- Protects a magnetic angle encoder from the stray fields of neighbouring motors and solenoids.
- Fixed inside a plastic cap. Datum: the inside of the cap's end wall, on the axis, measured toward the motor.
- Cap: a 4 mm peg, 0.8 high, in the middle; free radius 16.3 at the tightest place.
- Encoder board: 28 across, from 5.7 to 7.3; the angle sensor is on its far side. The board's holder has a rim 30 across, from 6.1 onward.
- Connector and wires rise from the board to 1.9 from the datum.
- Seven 0.6 mm wires, side by side at 1 mm pitch, enter from one side between 3 and 8.
- About 95 °C; dry. 50,000 a year.

Stray field has to be led round the board, which asks for soft iron on the back and all round the edge: a cup. DC01 is magnetically soft, cheap and made for drawing.

- At 32 mm outside and 0.5 mm thick, the cup clears the cap by 0.3 mm and the holder's rim by 0.5 mm.
- It is 8 mm deep, so its rim passes the board's far face by 0.7 mm and reaches the sensor's level.
- The blank is about √(32² + 4 × 32 × 8) = 45 mm across. The drawing ratio of 1.4 needs only one stroke, with a 1.5 mm inside radius.
- A 4.2 mm hole drops over the cap's peg and centres the cup while the adhesive sets.
- A notch 9 wide and 5.5 deep in the rim lets the wires in. It opens the screen on that side, so it is kept little wider than the wires.
- Zinc plating stops rust.

The model, in build123d:

```python
"""Magnetic screen."""

from build123d import *

SCREEN_PEG_D = 4
SCREEN_T, SCREEN_D, SCREEN_H, SCREEN_R = 0.5, 32, 8, 1.5
SCREEN_HOLE_D = SCREEN_PEG_D + 0.2
SCREEN_NOTCH_W, SCREEN_NOTCH_H = 9, 5.5
UP = (Align.CENTER, Align.CENTER, Align.MIN)


def turned(points, rounds=()):
    """A solid of revolution about z through (radius, z) points; rounds are (point, radius) pairs."""
    with BuildPart() as solid:
        with BuildSketch(Plane.XZ) as profile:
            with BuildLine():
                Polyline(*points, close=True)
            make_face()
            for point, radius in rounds:
                fillet(profile.vertices().sort_by_distance((*point, 0))[0], radius)
        revolve(axis=Axis.Z)
    return solid.part


def screen_cup():
    r = SCREEN_D / 2
    return turned([(0, 0), (r, 0), (r, SCREEN_H), (r - SCREEN_T, SCREEN_H), (r - SCREEN_T, SCREEN_T), (0, SCREEN_T)],
                  [((r, 0), SCREEN_R + SCREEN_T), ((r - SCREEN_T, SCREEN_T), SCREEN_R)])


with BuildPart() as screen:
    add(screen_cup())
    Cylinder(SCREEN_HOLE_D / 2, SCREEN_T, align=UP, mode=Mode.SUBTRACT)
    with BuildSketch(Plane.XZ):  # notch for the harness
        with Locations((0, SCREEN_H)):
            RectangleRounded(SCREEN_NOTCH_W, 2 * SCREEN_NOTCH_H, 1)
    extrude(amount=-SCREEN_D, mode=Mode.SUBTRACT)

result = screen.part
```
